100,000 regulators a year each need one nut that travels along a screw and compresses the setting spring without turning.

Take the underside of the screw's 15 mm collar as datum; it is the nut's upper stop. The screw is M8 × 1.25, left-hand, and its thread begins 1.25 mm below the collar. A cross pin, its top 21.9 mm below the datum, must stop the nut after 11.9 mm of travel.

The nut slides in a fixed hexagonal socket, 22.5 mm across flats at the datum and widening evenly to 24.0 mm at 21.9 mm below it.

The spring is 21 mm outside and 14 mm inside. It pushes up with as much as 700 N, and its end lies 4 mm below the datum when the nut is fully up. The nut must keep it central. The thread is greased; temperatures run from 5 to 60 °C.

Three jobs set the shape: slide without turning, seat the spring and carry the thread.

The head is a hexagon 22 mm across flats. Its corners measure 25.4 mm, so it cannot turn over even where the socket is 24 mm wide. It also covers the whole 21 mm spring. Below it a 13.4 mm hub enters the spring's 14 mm bore and centres it, with a small chamfer to lead in.

The nut is 10 mm high, which leaves the 11.9 mm of travel between collar and pin. The top 2 mm of the hole is opened to 9 mm. The thread that remains is 8 mm long, or 6.4 turns.

The spring presses about 2 mm outside the hub and bends the 4 mm flange at 700 × 2.05 / (π × 13.4 × 4² / 6) = 13 MPa. Soft cold-heading steel C10C is ample. The nut is headed and pierced, tapped left-hand and zinc plated.

The model, in build123d:

```python
"""Adjusting nut. Origin on its top; the hub centres the main spring"""

from math import radians, tan
from build123d import *

DRAFT = 2  # degrees, the default in slope(); this nut has no draft
SUB = Mode.SUBTRACT
HEX_AF = 22
ADJUST_M = 8
NUT_H = 10
NUT_FLANGE = 4
NUT_HUB = 13.4


def slope(height, degrees=DRAFT):
    return height * tan(radians(degrees))


def outline(points, plane=Plane.XY):
    """A face through corners (u, v), or (u, v, radius) where they are rounded."""
    with BuildSketch(plane) as sketch:
        Polygon(*[p[:2] for p in points], align=None)
        for u, v, radius in (p for p in points if len(p) == 3):
            fillet(sketch.vertices().sort_by_distance((u, v, 0))[0], radius)
    return sketch.sketch


def turned(*profile, at=(0, 0, 0), along=(0, 0, 1), mode=Mode.ADD):
    """Revolves corners (radius, height) into the piece that is being built."""
    plane = Plane(at, z_dir=along)
    revolve(outline(profile, Plane(at, plane.x_dir, -plane.y_dir)), Axis(at, along), mode=mode)


def hole(at, along, *steps, draft=0):
    """A stepped hole: (diameter, depth) for each step. Cored holes narrow by their draft."""
    profile, start = [(0, 0)], 0
    for d, depth in steps:
        profile += [(d / 2, start), (d / 2 - slope(depth - start, draft), depth)]
        start = depth
    turned(*profile, (0, start), at=at, along=along, mode=SUB)


DOWN = (0, 0, -1)

with BuildPart() as part:
    with BuildSketch():
        RegularPolygon(HEX_AF / 2, 6, major_radius=False)
    extrude(amount=-NUT_FLANGE)
    turned((0, -NUT_FLANGE), (NUT_HUB / 2, -NUT_FLANGE), (NUT_HUB / 2, 0.5 - NUT_H), (NUT_HUB / 2 - 0.5, -NUT_H), (0, -NUT_H))
    hole((0, 0, 0), DOWN, (ADJUST_M + 1, 2), (ADJUST_M, NUT_H))

result = part.part
```
